Please design the push handle for a 160 kg wheeled roadside cabinet. One person moves the cabinet with it, in gloves and in all weathers.

Datum: the flat steel deck, midway between the two fixing points. These lie 210 mm to each side, 420 mm apart, along the direction of travel. At each point the handle ends square on the deck and takes a threaded steel plug, 21.8 mm in diameter and 20 mm long, flush with its end. A screw from below pulls the plug down.

The load is 400 N along the line through the two points, either way. Keep the grip low, because its height adds to the tipping moment: no part may be more than 100 mm above the deck. We need 40 a year.

The handle must give a gloved hand room while staying under 100 mm. A hoop of one steel tube does both. Tube of 26 x 2 mm has a 22 mm bore, which takes the plugs, and is a comfortable grip. The top stands 92 mm above the deck, so 66 mm stay clear under the bar.

It is S235 tube with two bends on a mandrel, welded to its plugs and powder coated. The bends have a 39 mm centre-line radius, 1.5 times the diameter. That leaves 40 mm of straight leg, so the 20 mm plug sits wholly in round, unbent tube.

If each leg takes half of the 400 N as a plain cantilever, its foot sees 200 x 79 = 15,800 N mm. With a section modulus of 841 mm³ that is 19 MPa, far below the steel's 235 MPa.

The model, in CadQuery:

```python
"""Handle."""

import cadquery as cq

HANDLE_Y = 210
HANDLE_H = 92
HANDLE_D, HANDLE_T, HANDLE_R = 26, 2, 39

top = HANDLE_H - HANDLE_D / 2
path = (
    cq.Workplane("YZ")
    .moveTo(-HANDLE_Y, 0)
    .lineTo(-HANDLE_Y, top - HANDLE_R)
    .tangentArcPoint((-HANDLE_Y + HANDLE_R, top), relative=False)
    .lineTo(HANDLE_Y - HANDLE_R, top)
    .tangentArcPoint((HANDLE_Y, top - HANDLE_R), relative=False)
    .lineTo(HANDLE_Y, 0)
)
handle = (
    cq.Workplane("XY", origin=(0, -HANDLE_Y, 0))
    .circle(HANDLE_D / 2)
    .circle(HANDLE_D / 2 - HANDLE_T)
    .sweep(path)
)

result = handle
```
